Design the hull length between a submarine's end plug and its tail cone: 100 mm outside, 175 long. Datum: forward rim on the axis; y aft, z up.

- Plug, y = 0: external trapezoid thread 91.4 × 4 on a neck 22 long. Its shoulder stops on the rim inside radius 47; a face ring seals outside that.
- Cone, y = 175: flat face, four M4 threads at x, z = ±26.9 in 7.4 mm sockets 1.7 deep, screwed from inside; 89 × 2 O-ring.
- Ballast, 2.3 kg, from its shoulder on the end of the plug's neck, y = 22, to y = 88: radius 43, top at z = 2, flats 41 from the axis at 35° each side of straight down. Two 12 × 6 rubber pads behind it, x = ±13, z = −33, squeezed 0.8.
- Two servo cradle noses, 10 wide, z = ±22 to ±32, tips at y = 98.
- Deck: two M4 screws from above, x = ±11, y = 97.
- Depth sensor: M10 bolt on top, y = 48.

Lake water, 0.2 MPa outside. One needed.

This is one hull length with many seats inside, made once, so I print it in PLA with its brackets, rails and bosses grown on. The seal faces are milled afterwards and the skin is sealed with epoxy.

The wall is 4 mm: 0.2 × 48/4 = 2.4 MPa at depth. At the cone it thickens to 8 mm, because the O-ring's groove, 2.8 wide and 1.5 deep, needs material on both sides. Four lugs carry the screws, and their tapered collars centre the cone.

Four turns of thread take the plug. Two rails meet the ballast's flats, and ledges 0.7 mm above its top catch an upward knock. The pads sit in 13 mm recesses on low buttresses that run out along the wall.

The notches for the cradle noses have 0.4 mm of play a side and flared mouths, since the section slides over them blind. The sensor's pad stands 0.5 mm above the skin, so that it can be milled flat. The deck's screws hold in M4 inserts, 6 mm long, melted into the 5 mm blind holes.

CAD program (FreeCAD, mm):

```python
"""Tail section. Constants ending in _Y are stations aft of the boat's nose; the part's own y = 0 is its forward rim, at station TAIL_Y."""

import math
import FreeCAD as App
import Part
from FreeCAD import Vector

STARBOARD = Vector(-1, 0, 0)
AFT = Vector(0, 1, 0)
AHEAD = Vector(0, -1, 0)
UP = Vector(0, 0, 1)
HULL_R, WALL = 50, 4
BORE_R = HULL_R - WALL
SEAM = 0.3
TUBE_Y, TUBE_LENGTH = 301, 550
CONE_Y = 1032
PUSH_FIT = 0.2
LEAD_IN = 0.5
CONE_BORE_R = 42
CONE_RING = 89
CONE_GROOVE = (2.8, 1.5)
CONE_SCREW_R = 38
CONE_LUG = 8
CONE_COLLAR_D = 7
CONE_COLLAR = 1.5
CONE_SCREWS = [(CONE_SCREW_R * math.sin(math.radians(a)), CONE_SCREW_R * math.cos(math.radians(a))) for a in (45, 135, 225, 315)]
THREAD_PITCH = 4
THREAD_DEPTH = 1.4
THREAD_BASE = 3.4
MOUTH_TURNS = 4
THREAD_START = 3
FLANK_SHIFT = 0.25
PLUG_FLANGE = 6
PLUG_NECK = 22
TAIL_Y = TUBE_Y + TUBE_LENGTH + PLUG_FLANGE
AFT_SCREW_Y = 954
DECK_SCREW_X = 11
DECK_HOLE_Z = 40
BOSS_D = 11
BOSS_Z = 36
SERVO_SEAT = 22
CRADLE_WIDTH = 17
TONGUE = (10, 2, 10)
BRACKET = 12
CRADLE_NOSE = 6
CRADLE_PLAY = 0.4
BALLAST_LAND_R = 41
AFT_BALLAST_TOP = 2
RAIL_ANGLE = 35
RAIL = 6
RAIL_RAMP = 8
LEDGE_X, LEDGE_THICK, LEDGE_PLAY = 39, 4, 0.7
AFT_BALLAST_Y, AFT_BALLAST = 852, 93
BUFFER_D, BUFFER, BUFFER_SQUEEZE, BUFFER_X, BUFFER_Z = 12, 6, 0.8, 13, -33
BUFFER_Y = AFT_BALLAST_Y + AFT_BALLAST + BUFFER - BUFFER_SQUEEZE
BUTTRESS_X, BUTTRESS_TOP, BUTTRESS_RAMP = (14, 23), -25, 40
PAD_Z = 50.5
DEPTH_Y = 905
DEPTH_D = 10
DEPTH_BOSS_D = 22
DEPTH_BOSS_Z = 41


def outline(points):
    points = [Vector(*p) for p in points]
    return Part.Face(Part.makePolygon(points + points[:1]))


def rod(d, centre, way, length):
    return Part.makeCylinder(d / 2, length, Vector(*centre), way)


def thread_ridge(root_r, rise, start, turns, place=App.Placement()):
    """A right-hand trapezoid thread about the z of place, standing on a wall of radius root_r."""
    way, crest = math.copysign(1, rise), THREAD_BASE - 2 * THREAD_DEPTH
    sunk = root_r - 0.4 * way
    side = [(sunk, THREAD_BASE / 2 + 0.2), (root_r - 0.2 * way, THREAD_BASE / 2 + 0.2), (root_r + rise, crest / 2)]
    profile = outline([(r, 0, z) for r, z in side] + [(r, 0, -z) for r, z in reversed(side)]).OuterWire
    helix = Part.Wire(Part.makeHelix(THREAD_PITCH, THREAD_PITCH, root_r))
    turn = helix.makePipeShell([profile], True, True)
    return [turn.transformed((place * App.Placement(Vector(0, 0, start + k * THREAD_PITCH), App.Rotation())).toMatrix())
            for k in range(turns)]


def mouth_thread(y, inward, x_dir):
    """Takes an end plug, and is drawn up against its flank."""
    place = App.Placement(Vector(0, y, 0), App.Rotation(x_dir, inward.cross(x_dir), inward, "ZXY"))
    return thread_ridge(BORE_R, -THREAD_DEPTH, THREAD_START + FLANK_SHIFT, MOUTH_TURNS, place)


def ballast_guides(start, end, top):
    """The ballast slides in on two rails, and under two ledges that take an upward knock."""
    wall = BORE_R + 1
    rail = [(start - RAIL_RAMP, -wall), (end + RAIL_RAMP, -wall), (end, -BALLAST_LAND_R), (start, -BALLAST_LAND_R)]
    ledge = [(wall, start), (LEDGE_X, start + 10), (LEDGE_X, end - 10), (wall, end)]
    guides = []
    for side in (1, -1):
        upright = outline([(-RAIL / 2, y, z) for y, z in rail]).extrude(Vector(RAIL, 0, 0))
        guides.append(upright.rotated(Vector(0, 0, 0), AFT, side * RAIL_ANGLE))
        guides.append(outline([(side * x, y, top + LEDGE_PLAY) for x, y in ledge]).extrude(UP * LEDGE_THICK))
    return guides


def tail_bracket():
    """Hangs from the wall, with a flared notch for the nose of a tail cradle."""
    half, top, mouth = TONGUE[0] / 2 + CRADLE_PLAY, TONGUE[2] + CRADLE_PLAY, BRACKET / 2
    block = Part.makeBox(CRADLE_WIDTH, BRACKET, BORE_R + 1 - SERVO_SEAT, Vector(-CRADLE_WIDTH / 2, -BRACKET / 2, SERVO_SEAT))
    side = [(half, mouth - CRADLE_NOSE), (half, mouth - 1), (half + 1, mouth)]
    notch = outline([(x, y, SERVO_SEAT) for x, y in side] + [(-x, y, SERVO_SEAT) for x, y in reversed(side)])
    return block.cut(notch.extrude(UP * top))


def buttress():
    """Seats the aft ballast's pads low in the bilge, and runs out along the wall on both sides of the rudder's servo."""
    face, back = (AFT_SCREW_Y + way * BRACKET / 2 - TAIL_Y for way in (-1, 1))
    inner, outer = BUTTRESS_X
    section = [(face, -HULL_R), (back + BUTTRESS_RAMP, -HULL_R), (back + BUTTRESS_RAMP, -BORE_R), (back, BUTTRESS_TOP), (face, BUTTRESS_TOP)]
    bore = rod(2 * (BORE_R + 1), (0, 0, 0), AFT, CONE_Y - TAIL_Y)
    halves = []
    for side in (1, -1):
        ramp = outline([(side * inner, y, z) for y, z in section]).extrude(Vector(side * (outer - inner), 0, 0))
        width = inner - CRADLE_WIDTH / 2
        middle = side * (inner + CRADLE_WIDTH / 2) / 2
        block = Part.makeBox(width, BRACKET, HULL_R + BUTTRESS_TOP, Vector(middle - width / 2, face, -HULL_R))
        halves.append(ramp.fuse(block).common(bore))
    return halves


length, depth = CONE_Y - TAIL_Y, (0, DEPTH_Y - TAIL_Y)
groove_r, (groove_width, groove_depth) = CONE_RING / 2, CONE_GROOVE
hull = outline([(BORE_R, 0), (HULL_R, 0), (HULL_R, length - SEAM), (HULL_R - SEAM, length), (CONE_BORE_R, length),
                (CONE_BORE_R, length - CONE_LUG), (BORE_R, length - CONE_LUG - 5)]).revolve(Vector(0, 0, 0), AFT, 360)
# The seam of the lead-in lies under a screw boss, so that it splits no visible face
lead_in = Part.makeCone(CONE_BORE_R - LEAD_IN, CONE_BORE_R + LEAD_IN, 2 * LEAD_IN, Vector(0, length - 2 * LEAD_IN, 0), AFT)
hull = hull.cut(lead_in.rotated(Vector(0, 0, 0), AFT, 45))

solids, cuts = [], []
for x, z in CONE_SCREWS:
    solids.append(rod(BOSS_D, (x, length, z), AHEAD, CONE_LUG))
    solids.append(Part.makeCone(CONE_COLLAR_D / 2, CONE_COLLAR_D / 2 - CONE_COLLAR * math.tan(math.radians(10)), CONE_COLLAR,
                                Vector(x, length, z), AFT))
    cuts.append(rod(4.3, (x, length - CONE_LUG, z), AFT, CONE_LUG + CONE_COLLAR))
    cuts.append(rod(8.6, (x, length - CONE_LUG, z), AHEAD, 5))
cuts.append(outline([(groove_r, length), (groove_r, length - groove_depth), (groove_r + groove_width, length - groove_depth),
                     (groove_r + groove_width, length)]).revolve(Vector(0, 0, 0), AFT, 360))
# Two servo brackets face each other, the upper one between the bosses of the deck screws
for turn in (0, 180):
    solids.append(tail_bracket().rotated(Vector(0, 0, 0), AFT, turn).translated(Vector(0, AFT_SCREW_Y - TAIL_Y, 0)))
# Guides that carry the ballast, and seats for its two pads
solids += ballast_guides(PLUG_NECK + 1 + RAIL_RAMP, AFT_BALLAST_Y + AFT_BALLAST - TAIL_Y, AFT_BALLAST_TOP)
solids += buttress()
for side in (1, -1):
    cuts.append(rod(BUFFER_D + 1, (side * BUFFER_X, BUFFER_Y - TAIL_Y, BUFFER_Z), AHEAD, BUFFER))
for side in (1, -1):
    solids.append(rod(BOSS_D, (side * DECK_SCREW_X, AFT_SCREW_Y - TAIL_Y, BOSS_Z), UP, BORE_R + 0.5 - BOSS_Z))
    cuts.append(rod(5, (side * DECK_SCREW_X, AFT_SCREW_Y - TAIL_Y, DECK_HOLE_Z), UP, HULL_R))
# Boss of the depth sensor
solids.append(rod(DEPTH_BOSS_D, (*depth, DEPTH_BOSS_Z), UP, PAD_Z - DEPTH_BOSS_Z))
cuts.append(rod(DEPTH_D + 2 * PUSH_FIT, (*depth, DEPTH_BOSS_Z), UP, HULL_R))

part = hull.multiFuse(solids).removeSplitter().cut(cuts).removeSplitter()
result = part.multiFuse(mouth_thread(0, AFT, STARBOARD))
Part.show(result)
```
